The tool roll of a robot wrist is driven from the far end of the forearm by a shaft that runs inside another shaft with a 36 mm bore. Distances are from the wrist's centre. A bevel pinion's 20 mm shank, which the shaft must turn, is free from 265 to 310 mm. Two needle bearings for a 30 mm track sit at 1,700 to 1,720 mm and 1,800 to 1,820 mm. A toothed pulley 32 mm wide drives the shaft from 1,824 mm on.

Torque reverses constantly and peaks at 166 Nm, with 110 Nm steady, at 48 rpm. Each robot has one such shaft, so 150 a year.

At 48 rpm and 166 Nm this is a long torsion bar, and a tube does that work best. Drawn 42CrMo4 tube of 31 × 19 mm loses only 14% of a solid bar's stiffness, and its bore takes the pinion's shank. In the plain tube the peak torque makes 166,000 × 15.5 / 77,900 = 33 MPa. At the steady torque it still winds up about 1.6° over its 1,589 mm, which I accept because the surrounding shaft's bore leaves little room.

The tube is sawn to length and ground only where it must be: the last 160 mm outside to 30 mm, induction hardened where the needles run, and the first 46 mm inside to 20 mm.

Three 6 mm pins cross the shank; their holes are reamed through both pieces together, so all three share the load. At the pulley, two opposite keyseats 28 mm long are closed at both ends, and the pulley is shrunk on over the keys so that reversals cannot work them loose.

The part in CadQuery (millimetres):

```python
"""Inner shaft."""

import cadquery as cq

FOREARM = 1397
PRESS = 0.02
KEY_W, KEY_H, SHAFT_KEY_L = 10, 6, 28  # DIN 6885, low form; SHAFT_KEY_L is the length in this shaft
BALL_6914 = (70, 100, 16)
HK5020 = (50, 58, 20)
HK3020 = (30, 37, 20)
HK2016 = (20, 26, 16)
SIDES = (-1, 1)  # near, far

PULLEY_LIP = 2
REAR_FACE = 330
SUPPORT_WASHER = (70, 90, 3.5)  # DIN 988, on each side of the 6914 ball bearing
WRIST_BELTS = (36, 30, 30)
BELT_ROOM = 2
PULLEY_GAP = 2
PULLEY_FACES = [width + BELT_ROOM for width in WRIST_BELTS]
BELT_PLANES = [2 * SUPPORT_WASHER[2] + BALL_6914[2] + sum(PULLEY_FACES[:k]) + k * PULLEY_GAP for k in range(3)]
CASE_S = FOREARM + REAR_FACE
MIDDLE_END, INNER_END = 265, 310
INNER_PINS = [(6, s) for s in (275, 287, 299)]  # diameter and place of each cross hole
GRIND, KEY_LAND = 0.5, 2  # a side, from the drawn tube to its seats; from its keyseats to its end
TUBE_ENDS = [CASE_S + z + face - PULLEY_LIP for z, face in zip(BELT_PLANES, PULLEY_FACES)]
NEEDLE_SPAN = 100  # two needle bearings so far apart carry each overhung pulley
JOURNAL = TUBE_ENDS[1] - TUBE_ENDS[0] + HK5020[2] + NEEDLE_SPAN + 6

d, bore = HK3020[0] + 2 * GRIND, HK2016[0] - 2 * GRIND
start, end = MIDDLE_END + 0.2, TUBE_ENDS[2]
front = INNER_END - MIDDLE_END + 1  # length of the ground bore
journal_d = d - 2 * GRIND

part = (
    cq.Workplane("XY", origin=(0, 0, start))
    .circle(d / 2)
    .extrude(end - JOURNAL - start)
    .faces(">Z")
    .workplane()
    .circle(journal_d / 2)
    .extrude(JOURNAL)
)
part = part.cut(cq.Workplane("XY", origin=(0, 0, start)).circle(bore / 2).extrude(end - start))

# The ground bore
part = part.cut(cq.Workplane("XY", origin=(0, 0, start)).circle(bore / 2 + GRIND).extrude(front))

# Two keyseats that face each other, closed at both ends
for side in SIDES:
    seat = cq.Plane((side * journal_d / 2, 0, end - KEY_LAND - SHAFT_KEY_L / 2), (0, 0, 1), (side, 0, 0))
    part = part.cut(
        cq.Workplane(seat)
        .workplane(offset=-KEY_H / 2)
        .slot2D(SHAFT_KEY_L, KEY_W)
        .extrude(KEY_H / 2 + 1)
    )

# For dowels that are driven in: cut with an undersize reamer
for pin_d, s in INNER_PINS:
    part = part.cut(
        cq.Workplane("YZ", origin=(0, 0, s)).circle((pin_d - PRESS) / 2).extrude(d, both=True)
    )

result = part
```
